A contactor's two signal circuits are each closed by a small moving bridge carried in a plastic slide. One part serves both the normally open and the normally closed circuit. Distances are from its middle.
- Current: 10 A.
- Contact tips: silver nickel discs, 3.5 diameter and 0.8 thick, welded on at 8.7 either side.
- Slide: 9 thick, with a window 4.5 wide where the bridge is guided and 6.3 wide where it is threaded in endways.
- Spring: 4 outside and 3.3 inside, pressing on the middle with up to 2.5 N. It must stay centred.
- The shaft around it is 26 long and 10 wide.
- The bridge must not drift endways out of the slide.
- 400,000 a year.

I blank the bridge from 0.6 mm phosphor bronze, which conducts well enough for 10 A and stays springy. It is 23 mm long, leaving 1.5 mm at each end of the shaft, and 6 mm wide, so it passes the wide part of the window.

Over the middle 9.6 mm the sides are notched to a 4.2 mm waist. Once the bridge drops into the 4.5 mm guide, its wider ends can't pass, and it has 0.3 mm of play at each side of the slide. The waist carries 10 / (4.2 x 0.6) = 4 A/mm².

A peg 3 mm across and 0.35 mm high, half-sheared in the same die, centres the spring without another piece, though the current crowds a little around it. Bending is small: 1.25 N at 8.7 mm is 10.9 N·mm. Even if only the 1.2 mm of strip beside the peg carried it, the stress would be about 150 MPa.

The model, in CadQuery:

```python
"""Aux bridge."""

import cadquery as cq

PLAY = 0.3
AUX_BRIDGE = dict(length=23, width=6, waist=4.2, t=0.6, peg=(3, 0.35))
CARRIER_T = 9


def bridge_plate(length, width, waist, t, peg):
    plate = cq.Workplane("XY").rect(width, length).extrude(t).edges("|Z").fillet(width / 5)
    notches = (
        cq.Workplane("XY")
        .pushPoints([(width / 2, 0), (-width / 2, 0)])
        .rect(width - waist, CARRIER_T + 2 * PLAY)
        .extrude(t)
        .edges("|Z")
        .fillet(PLAY)
    )
    return plate.cut(notches)


sizes = AUX_BRIDGE

(d, h), t = sizes["peg"], sizes["t"]
boss = cq.Workplane("XY", origin=(0, 0, t)).circle(d / 2).extrude(h)
recess = cq.Workplane("XY").circle(d / 2).extrude(h)

result = bridge_plate(**sizes).union(boss).cut(recess)
```
